Two levers in a switch box, an interlock lever and a pawl, each swing on one of these parts.
- Each lever is 3 mm thick with an 8 mm bore. It turns by 20° at most and needs 0.2 to 0.4 mm of end play.
- The part stands on a 3 mm steel plate with a 6.1 mm hole. Both sides of the plate are open to tools before assembly.
- It stays in for the life of the box and may not work loose.
- The pawl sets the load to design for. A blocked handle pushes on it with 160 N x 125 mm / 43.6 mm = 460 N, and its stop adds up to 160 N. Together that is at most 620 N across the part.
- Greased, indoors.
- 4,000 a year.

The lever has to stay free however hard the stud is fastened, so a shoulder sets the play and not the riveting. The stud is turned in S235, soft enough for its end to be riveted over.

- **Shoulder:** 7.8 mm across, for 0.2 mm of play in the bore, and 3.3 mm long, for 0.3 mm of end play on a 3 mm lever.
- **Head:** 12 mm across and 2 mm thick. It overlaps the bore by 2 mm all round and keeps the lever on.
- **Shank:** 6 mm across. The step to the shoulder rests on the plate, and the far end is spread to a 9 mm head 1.2 mm thick.

The load acts at the lever's middle, about 1.7 mm above the plate. It bends the shank to 620 x 1.7 / 21 = 50 MPa and shears it at 620 / 28 = 22 MPa, both far below the 235 MPa at which the steel yields.

The model, in OpenSCAD:

```openscad
// Pivot stud.

$fn = 96;

LEVER_T = 3;
PIVOT_D = 8;
SHANK_D = 6;
PLAY = 0.2;
SET_T = 1.2;

shoulder = LEVER_T + 1.5 * PLAY;

// A stepped round along z from [diameter, end] pairs.
module turned(steps, start = 0) {
    rotate_extrude()
        polygon([
            [0, start],
            for (i = [0 : len(steps) - 1])
                let (r = steps[i][0] / 2)
                    each [[r, i == 0 ? start : steps[i - 1][1]], [r, steps[i][1]]],
            [0, steps[len(steps) - 1][1]]
        ]);
}

// A shouldered pin above z = 0 whose shank is riveted over below a sheet.
module stud(grip, steps) {
    turned(concat([[1.5 * SHANK_D, -grip], [SHANK_D, 0]], steps), -grip - SET_T);
}

stud(LEVER_T, [[PIVOT_D - PLAY, shoulder], [12, shoulder + 2]]);
```
